A drone's flight controller sits in the middle of the aircraft, right above the opening through which the arms' power plugs are reached. It needs a carrier that comes away together with it.
- Controller: 48 x 72 x 16 mm, 90 g, stuck down on foam tape, long side along y, centred.
- Supports: four posts with M3 threads at (±18, ±57) from the centre, all level.
- Opening below: 100 mm across, to be fully free once the carrier is off.
- Neighbours: other units begin at x = ±70, y = -81 and y = 85.
- The controller's motion sensors must not be shaken by a springy support. The rotors turn at 48 a second in hover and 76 at most. Each has two blades, which beat at twice that rate: 96 and 152 a second.
- Dry, inside a closed body.
- 120 needed each year.

Four screws and a flat plate do this: 6061-T6, laser cut and anodised. It is 3 mm thick, as worked out below. A tray with sides would add bends and hold the controller no better than its tape does.

The plate is 52 x 128 mm. That gives the controller 2 mm of margin on each side and leaves 7 to 8 mm from the post holes' centres to the edges. It also stays well inside the neighbours.

Stiffness settles the thickness. Taken as a beam of 114 mm between the posts, with all 90 g in the middle, it has about 267 N/mm and swings near 274 Hz. That is clear of the rotors' own turning, 76 a second at most, and 1.8 times the fastest beat of their blades, 152 a second at top speed. At 2 mm the same sum gives about 79 N/mm and 150 Hz, right on that beat, and the plate would shake the sensors at full power. At 1 mm it would have an eighth of the stiffness that it has at 2 mm, and swing at about 53 Hz, close to the 48 of hover.

The holes are 3.4 mm for M3 x 8 screws, which reach 5 mm into the posts, and the corners are rounded to 8. Two openings of 22 x 16 mm lie beyond the controller's ends, near the posts, where the plate bends least.

The model, in CadQuery:

```python
"""Controller plate."""

import cadquery as cq

CLEAR = {3: 3.4, 4: 4.5, 5: 5.5}  # clearance holes
SIDES = (1, -1)
PLATE_T = 3  # swings well above the beat of the rotors' blades
CONTROLLER_PLATE = (52, 128)
CONTROLLER_POST = (18, 57)


def four_ways(x, y):
    return [(sx * x, sy * y) for sx in SIDES for sy in SIDES]


windows = (
    cq.Workplane("XY")
    .pushPoints([(0, s * (CONTROLLER_POST[1] - 7)) for s in SIDES])
    .rect(22, 16)
    .extrude(PLATE_T)
    .edges("|Z")
    .fillet(4)
)

plate = (
    cq.Workplane("XY")
    .rect(*CONTROLLER_PLATE)
    .extrude(PLATE_T)
    .edges("|Z")
    .fillet(8)
    .faces(">Z")
    .workplane(origin=(0, 0, 0))
    .pushPoints(four_ways(*CONTROLLER_POST))
    .hole(CLEAR[3])
    .cut(windows)
)

result = plate
```
